A small toy motor needs a worm on its shaft for the first 25:1 of a reduction. Measure along the shaft from the motor's front face.

- Shaft: 2 mm, knurled, ending at 9.5 mm. The motor's nose reaches 1.6 mm.
- Wheel: nylon, 25 straight teeth of module 0.5, 20°, 3 mm wide. Its axis crosses 8.75 mm from the shaft's, at 7.2 mm along.
- A gear hub beyond the shaft's end leaves room up to 10 mm along. The end of a pinion stands 3.5 mm from the shaft's axis, beside the thread.
- 3,900 rpm free; 0.55 mN m in work, 1.2 when the toy's clutch slips, with about 1.5 N of thrust.
- No extra fastener; greased; quiet and cheap.
- 60,000 a year.

A 25-tooth wheel and 25:1 mean a single-start thread, with a lead of 0.5π = 1.57 mm. The wheel's pitch radius is 6.25 mm, which leaves a 5 mm pitch diameter for the worm. Its crest is then 6 mm across, 0.5 mm short of the pinion.

The worm is 7 mm long, from 2.5 to 9.5. That clears the nose by 0.9 mm, uses the shaft to its end and puts the mesh well inside the thread.

It is pressed on: the bore is 1.9 mm on a 2 mm shaft, with a small flare to start it. About 0.9 mm of wall remains under the thread's root.

Acetal runs well on nylon and needs no cutting after moulding, which a turned metal worm would. The mould parts along the axis, and a side core forms the bore. Both thread ends are chamfered.

CAD program (CadQuery, mm):

```python
"""Worm. Single start, right hand; the thread faces +x at z = 0.
z = 0 is the end toward the motor, 2.5 mm from the motor's front face; z runs out along the shaft."""

import math
import cadquery as cq

MODULE, PRESSURE, BACKLASH = 0.5, 20, 0.1
WORM_PITCH_D = 5
WORM_LONG = 7
WORM_GRIP = 0.1
LEAD = math.pi * MODULE
MOTOR_SHAFT = (2, 9.5)


r, slope = WORM_PITCH_D / 2, math.tan(math.radians(PRESSURE))
root, over, gap = r - 1.25 * MODULE, r + MODULE + 0.1, LEAD / 4 + BACKLASH / 5
groove = [(radius, LEAD / 2 + way * (gap + (radius - r) * slope)) for radius, way in ((root, -1), (over, -1), (over, 1), (root, 1))]
path = cq.Wire.makeHelix(LEAD, LEAD, r)
turn = cq.Workplane("XZ").polyline(groove).close().sweep(path, isFrenet=True)

part = (
    cq.Workplane("XY")
    .circle(r + MODULE)
    .extrude(WORM_LONG)
    .faces("<Z or >Z")
    .chamfer(MODULE)
    .faces(">Z")
    .workplane()
    .hole(MOTOR_SHAFT[0] - WORM_GRIP)
    .faces("<Z")
    .edges(cq.selectors.RadiusNthSelector(0))
    .chamfer(0.2)
)
for k in range(-1, math.ceil(WORM_LONG / LEAD)):
    part = part.cut(turn.translate((0, 0, k * LEAD)))

result = part
```
